A diagonal segment in the upper half of a submersible's spherical cabin, with an opening for a window or cable seat.

- **Datum:** sphere centre, vertical axis upward.
- **Adjoining plates:** outside radius 1,000 mm, inside 975 mm. Side seams lie 22.5° either way from this segment's middle; the lower seam is at the equator.
- **Top:** a steel ring 600 mm across on the vertical axis.
- **Seat:** a stainless cylinder 280 mm across, pointing at the centre from 47° above the equator, on the segment's middle line.
- **Joints:** all welded right through. The side and lower seams can be reached from both faces.
- **Load:** 6.03 MPa outside, surface pressure inside.
- **Environment:** sea water outside.
- **Yearly need:** 4.

The pressure puts 6.03 × 1,000 / (2 × 25) = 121 MPa into the plain wall. S355 carries that with a wide margin and can be welded at 25 mm without furnace treatment, which would harm the stainless seat.

Each segment is laser cut, pressed to the sphere, then pierced and bevelled. Piercing after pressing keeps the seat hole round and on its radius.

The side and lower edges have a double V of 30° from each face, with a 3 mm land in mid-wall. Welding from both sides balances the shrinkage. The seat hole and the top edge have a single 45° bevel from outside, with a 3 mm land at the inner face.

Both leave 0.2 mm round their rings. About 100 mm of full plate remains between the seat's bevel and each side seam, which keeps the welds apart.

The part in CadQuery (millimetres):

```python
"""Quarter gore."""

import cadquery as cq
from math import cos, degrees, radians, sin, sqrt, tan

DOWN = (0, 0, -1)
SIDES = (-1, 1)
WELD_GAP, TRIM_GAP = 0.2, 0.09  # at a welded seam; at an edge that is trimmed by hand
HULL_R = 1000
HULL_WALL = 25
GORES = 8
WELD_ROOT, SEAM_BEVEL, RING_BEVEL = 3, 30, 45  # a double V between gores, a single bevel at each ring
HIGH_PORT_ANGLE = 47
SEAT_R = 140
COAMING_R = 300


def polar(r, angle, z):
    return r * cos(radians(angle)), r * sin(radians(angle)), z


def leg(r, other):
    """The second leg of a right triangle."""
    return sqrt(r * r - other * other)


def revolved(points):
    return cq.Workplane("XZ").polyline(points).close().revolve(360, (0, 0), (0, 1)).val()


def seam_grooves():
    """What is ground off both sides of an edge that lies in the plane z = 0, with its plate toward +z."""
    middle, reach = HULL_R - HULL_WALL / 2, HULL_WALL
    spans = [(middle + s * WELD_ROOT / 2, middle + s * (WELD_ROOT / 2 + reach)) for s in SIDES]
    return [revolved([(root, -1), (skin, -1), (skin, reach * tan(radians(SEAM_BEVEL))), (root, 0)]) for root, skin in spans]


def ring_root(r, inside=HULL_R - HULL_WALL):
    """How far from a sphere's centre the bevel begins round a ring of that radius."""
    return leg(inside, r + WELD_GAP) + WELD_ROOT


def ring_opening(r, inside=HULL_R - HULL_WALL):
    """The bevelled hole for a ring about z."""
    edge, root, reach = r + WELD_GAP, ring_root(r, inside), 2 * HULL_WALL
    top = root + reach * tan(radians(RING_BEVEL))
    return revolved([(0, root - reach), (edge, root - reach), (edge, root), (edge + reach, top), (0, top)])


GORE_SPAN = 360 / GORES - degrees(WELD_GAP / HULL_R)


def gore(pole_r, port_angle):
    """An eighth of a half sphere about +x, from the equator to the opening at its pole; port_angle: elevation of its seat."""
    profile = (
        cq.Sketch()
        .circle(HULL_R)
        .circle(HULL_R - HULL_WALL, mode="s")
        .push([(pole_r - HULL_WALL + HULL_R / 2, TRIM_GAP + HULL_R / 2)])
        .rect(HULL_R, HULL_R, mode="i")
    )
    start = cq.Plane((0, 0, 0), polar(1, -GORE_SPAN / 2, 0), polar(1, -GORE_SPAN / 2 - 90, 0))
    part = (
        cq.Workplane(start)
        .placeSketch(profile)
        .revolve(GORE_SPAN, (0, 0), (0, 1))
        .cut(cq.Workplane(obj=ring_opening(SEAT_R).moved(cq.Location((0, 0, 0), (0, 1, 0), 90 - port_angle))))
        .cut(cq.Workplane(obj=ring_opening(pole_r).moved(cq.Location((0, 0, 0), (0, 0, 1), 180))))
    )
    edges = [cq.Plane((0, 0, 0), DOWN, polar(1, s * (GORE_SPAN / 2 - 90), 0)) for s in SIDES]
    edges.append(cq.Plane((0, 0, TRIM_GAP), (-1, 0, 0), (0, 0, 1)))
    for edge in edges:
        for groove in seam_grooves():
            part = part.cut(cq.Workplane(obj=groove.moved(cq.Location(edge))))
    return part


result = gore(COAMING_R, HIGH_PORT_ANGLE)
```
